A speed reducer in a robot's wrist is open at one end, and we need the lid. The reducer's end face is 280 across. Centred on it are a 40 mm bore, in which a shaft's tip ends 1 mm below the face, an O-ring groove on a mean diameter of 208, and twelve M6 threads, 14 deep, on a 224 mm circle.

The room behind is full of grease. Fitters fill it through the middle of your lid, with up to 1 bar while they pump, and must be able to shut that hole again. The lid turns with the joint at up to 120°/s and every gram sits at the end of a long arm. It is in plain sight. Make 40 a year.

Weight at the wrist costs torque in every joint before it, so the lid is 6061 aluminium, turned to 242 across and 16 thick from a sawn disc a little larger.

Only the rim needs that thickness, for the screws. Inside it I turn a recess 200 across and 8 deep. It takes 0.7 kg off the lid and leaves 1.3, but it fills with 0.25 l of grease, about 0.23 kg, so the wrist is only 0.45 kg lighter for it. It leaves a flat ring that bears on the O-ring and the threaded circle. The 8 mm floor sees 0.75·0.1·(100/8)² = 12 MPa at 1 bar.

Twelve 6.6 mm holes match the threads. Their heads are sunk 4 mm, so an M6 × 20 screw reaches 8 mm into the reducer. One M6 thread through the centre takes the grease and then a plug. The recess also leaves the floor 9 mm clear of the shaft's tip.

CAD program (build123d, mm):

```python
"""J5 cover."""

import math
from collections import namedtuple
from functools import cache
from build123d import *

RIGHT = (1, 0, 0)
BACK = (0, 1, 0)
DOWN = (0, 0, -1)
PITCH = {3: 0.5, 4: 0.7, 5: 0.8, 6: 1, 8: 1.25, 10: 1.5, 12: 1.75, 16: 2, 18: 1, 20: 2.5}
CLEARANCE = {3: 3.4, 4: 4.5, 5: 5.5, 6: 6.6, 8: 9, 10: 11, 12: 13.5, 16: 17.5, 20: 22}
HEAD_SEAT = {5: 10, 6: 11, 8: 15, 10: 18, 12: 20, 16: 26, 20: 34}
Holes = namedtuple("Holes", "spots way d depth screw thread seat reamed", defaults=(0, 0, None, False))


def tapped(spots, way, screw, length, through=False):
    return Holes(spots, way, round(screw - PITCH[screw], 1), length if through else length + 3 * PITCH[screw], screw, length)


def passing(spots, way, screw, depth, sunk=0):
    return Holes(spots, way, CLEARANCE[screw], depth, screw, 0, (HEAD_SEAT[screw], sunk) if sunk else None)


def polar(radius, angle):
    return radius * math.cos(math.radians(angle)), radius * math.sin(math.radians(angle))


def ring(radius, count, first=None):
    return [polar(radius, (180 / count if first is None else first) + 360 * k / count) for k in range(count)]


def at_z(z, spots):
    return [(u, v, z) for u, v in spots]


def oblong(u0, u1, v0, v1, radius=0):
    return [(u0, v0, radius), (u1, v0, radius), (u1, v1, radius), (u0, v1, radius)]


LEAD_ANGLE = 20
RING_LEAD = 2.5
J5_COVER_SPOTS = ring(112, 12, 0)
J5_COVER = [(0, 242), (16, 0)], [(0, 200), (8, 0), (16, 0)]
J5_COVER_HOLES = passing(at_z(16, J5_COVER_SPOTS), DOWN, 6, 16, 4)
J5_COVER_PLUG = tapped([(0, 0, 16)], DOWN, 6, 8, through=True)


def on(origin, way, across=None):
    """The plane through origin that faces that way."""
    way = Vector(way)
    return Plane(origin, across or (BACK if abs(way.X) > 0.9 else RIGHT), way)


def rounded_path(points, closed=True):
    """Lines through (u, v) or (u, v, corner radius)."""
    corners = []
    for k, p in enumerate(points):
        here = Vector(*p[:2])
        if len(p) < 3 or not p[2]:
            corners.append((here, None, here))
            continue
        a, b = ((Vector(*q[:2]) - here).normalized() for q in (points[k - 1], points[(k + 1) % len(points)]))
        half = math.acos(a.dot(b)) / 2
        corners.append((here + a * (p[2] / math.tan(half)), here + (a + b).normalized() * (p[2] / math.sin(half) - p[2]), here + b * (p[2] / math.tan(half))))
    edges = []
    for k, (start, middle, end) in enumerate(corners):
        if middle is not None:
            edges.append(Edge.make_three_point_arc(start, middle, end))
        onward = corners[(k + 1) % len(corners)][0]
        if (closed or k < len(corners) - 1) and (onward - end).length > 1e-6:
            edges.append(Edge.make_line(end, onward))
    return edges


def outline(points, plane=Plane.XY):
    return plane * Face(Wire(rounded_path(points)))


def slab(sketch, plane, start, end, mode=Mode.ADD):
    """Extrudes a sketch, or an outline's points, between two heights over the plane."""
    face = plane.offset(start) * (sketch if isinstance(sketch, Face) else outline(sketch))
    return extrude(face, end - start, dir=plane.z_dir, mode=mode)


ALONG_X = Plane.YZ


def spun(points, plane=Plane.XY, mode=Mode.ADD):
    """Revolves (radius, height) points about the plane's normal."""
    return revolve(plane * outline(points, Plane.XZ), Axis(plane.origin, plane.z_dir), mode=mode)


def lead_rise(long):
    return long * math.tan(math.radians(LEAD_ANGLE))


def contour(steps, inside=False, lead=0.5, ramp=None):
    """(radius, z) along steps of (z, diameter from there on), with a lead-in on every edge that stands out; the step at z = ramp has the long one for a seal."""
    points, way = [], 1 if inside else -1
    broken = lambda step: step if step < 2 * lead else lead
    for k, ((z0, d), (z1, _)) in enumerate(zip(steps, steps[1:])):
        r = d / 2
        before = lead if k == 0 else broken(way * (steps[k - 1][1] - d) / 2)
        after = lead if k == len(steps) - 2 else broken(way * (steps[k + 1][1] - d) / 2)
        rise, long = (lead_rise(RING_LEAD), RING_LEAD) if z0 == ramp else (before, before)
        points += [(r + way * rise, z0), (r, z0 + long)] if d and before > 0 else [(r, z0)]
        points += [(r, z1 - after), (r + way * after, z1)] if d and after > 0 else [(r, z1)]
    return [p for k, p in enumerate(points) if k == 0 or math.dist(p, points[k - 1]) > 1e-6]


def turned(steps, ramp=None):
    """Revolves a lathe piece about z from its steps outside and inside."""
    outside, inside = steps
    hollow = contour(inside or [(outside[0][0], 0), (outside[-1][0], 0)], inside=True)
    return spun(contour(outside, ramp=ramp) + hollow[::-1])


def bore(*sets):
    """Drills, taps and counterbores sets of holes."""
    tools = []
    for holes in sets:
        r, wide = holes.d / 2, holes.screw / 2
        side = [(r, 0), (r, holes.depth), (0, holes.depth)]
        if holes.thread == holes.depth:
            side = [(wide, 0), (wide, holes.depth), (0, holes.depth)]
        elif holes.thread:
            side = [(wide, 0), (wide, holes.thread), (r, holes.thread), (r, holes.depth), (0, holes.depth + 0.6 * r)]
        if holes.seat:
            side = [(holes.seat[0] / 2, 0), (holes.seat[0] / 2, holes.seat[1]), (side[0][0], holes.seat[1]), *side[1:]]
        tool = Solid.revolve(outline([(0, 0), *side], Plane.XZ), 360, Axis.Z)
        tools += [tool.moved(on(spot, holes.way).location) for spot in holes.spots]
    if tools:
        add(tools, mode=Mode.SUBTRACT)


def lathe_piece(steps, *holes, keys=(), ramp=None):
    with BuildPart() as piece:
        turned(steps, ramp)
        bore(*holes)
        key_seats(keys)
    return piece.part


def key_outline(key, middle=0):
    return oblong(-key[0] / 2, key[0] / 2, middle - key[2] / 2, middle + key[2] / 2, key[0] / 2)


def key_seats(keys):
    for key, middle, floor in keys:
        slab(key_outline(key, middle), ALONG_X, floor, floor + key[1], Mode.SUBTRACT)


@cache
def make_j5_cover():
    return lathe_piece(J5_COVER, J5_COVER_HOLES, J5_COVER_PLUG)


result = make_j5_cover()
```
